- Joins the tops of three upright steel tubes at the back of a robot and carries its 1.1 kg head.
- Datum: the centre tube's axis, at the tubes' top ends.
- The outer tubes are 40 mm wide, 30 mm deep, centred 160 mm to each side. The centre tube is 30 x 30 mm. All have 1.5 mm walls.
- A 30 mm deep cover strip closes the top and both ends. Its inner faces are 40.1 mm up and 178.1 mm to each side, with an inside corner radius of 24.1 mm.
- Under the cover sit four nuts, 2 mm high, at 30 and 70 mm to each side.
- The head's two 4 mm leads come up through the centre tube.
- People push against the head: 100 N at 100 mm above the datum, any direction.
- 1,000 a year.

Three thin tubes and a cover strip have to become one stiff beam. The part is therefore a channel, open at the top, which the cover turns into a closed box once it is welded on. The box also takes the twist from a push at the head: 100 N x 100 mm = 10 N·m gives about 3 MPa in its walls. A ready-made tube would put a second wall under the cover, right where the nuts sit.

It is folded from 1.5 mm DC01. That matches the tubes' walls, so both sides of each weld to them heat alike. The outside is 30 mm deep, flush with tubes and cover, and 356.2 mm long. The two side walls rise 40.1 mm, and their upper corners are cut to a 24.1 mm radius, so they follow the cover's inside all the way and leave a seam to weld.

The leads pass a 20 mm hole in the web. It lies well within the centre tube's 27 mm bore, so it takes no metal from over the tube's walls. At front and back, though, all three tubes end under the folds, whose outside radius is 3 mm: the gap over these walls grows from 0.4 mm at their inside to 3 mm at their outside. The welds there need filler wire to fill it before they are ground flush.

The model, in FreeCAD:

```python
"""Crossbar."""

import FreeCAD as App
import Part
from FreeCAD import Vector

SKIN = 1.52
MEDIUM = 1.9
EDGE_BREAK = 0.3  # brushed onto the cut edges of sheet and tube that are too large for the tumbler
CABLE_HOLE = 16
SIDE_X = 180
PORTAL_POST = (40, 30)
CROSSBAR_H = 42
PORTAL_R = 26


def edges_at(shape, length, z):
    """The edges of this length whose centre is at height z."""
    return [e for e in shape.Edges if abs(e.Length - length) < 0.001 and abs(e.CenterOfMass.z - z) < 0.001]


def break_edges(part, size, but):
    """Chamfers the cut edges of a sheet piece on both faces, but for edges of the given lengths."""
    edges = [e for e in part.Edges if all(abs(e.Length - length) > 0.001 for length in but)]
    return part.makeChamfer(size, edges)


edge_break = EDGE_BREAK

y, x, top = PORTAL_POST[1] / 2, SIDE_X - MEDIUM, CROSSBAR_H - MEDIUM

bar = Part.makeBox(2 * x, 2 * y, top, Vector(-x, -y, 0))
bar = bar.makeFillet(2 * SKIN, edges_at(bar, 2 * x, 0))
bar = bar.makeFillet(PORTAL_R - MEDIUM, edges_at(bar, 2 * y, top))

inside = Part.makeBox(2 * x, 2 * (y - SKIN), top, Vector(-x, SKIN - y, SKIN))
inside = inside.makeFillet(SKIN, edges_at(inside, 2 * x, SKIN))
bar = bar.cut(inside)

hole = Part.makeCylinder((CABLE_HOLE + 4) / 2, 4 * SKIN, Vector(0, 0, -2 * SKIN))
bar = bar.cut(hole).removeSplitter()

# the edges across the sheet and the bend lines stay as they are
bar = break_edges(bar, edge_break, but=(SKIN, 2 * x))

result = bar
Part.show(result)
```
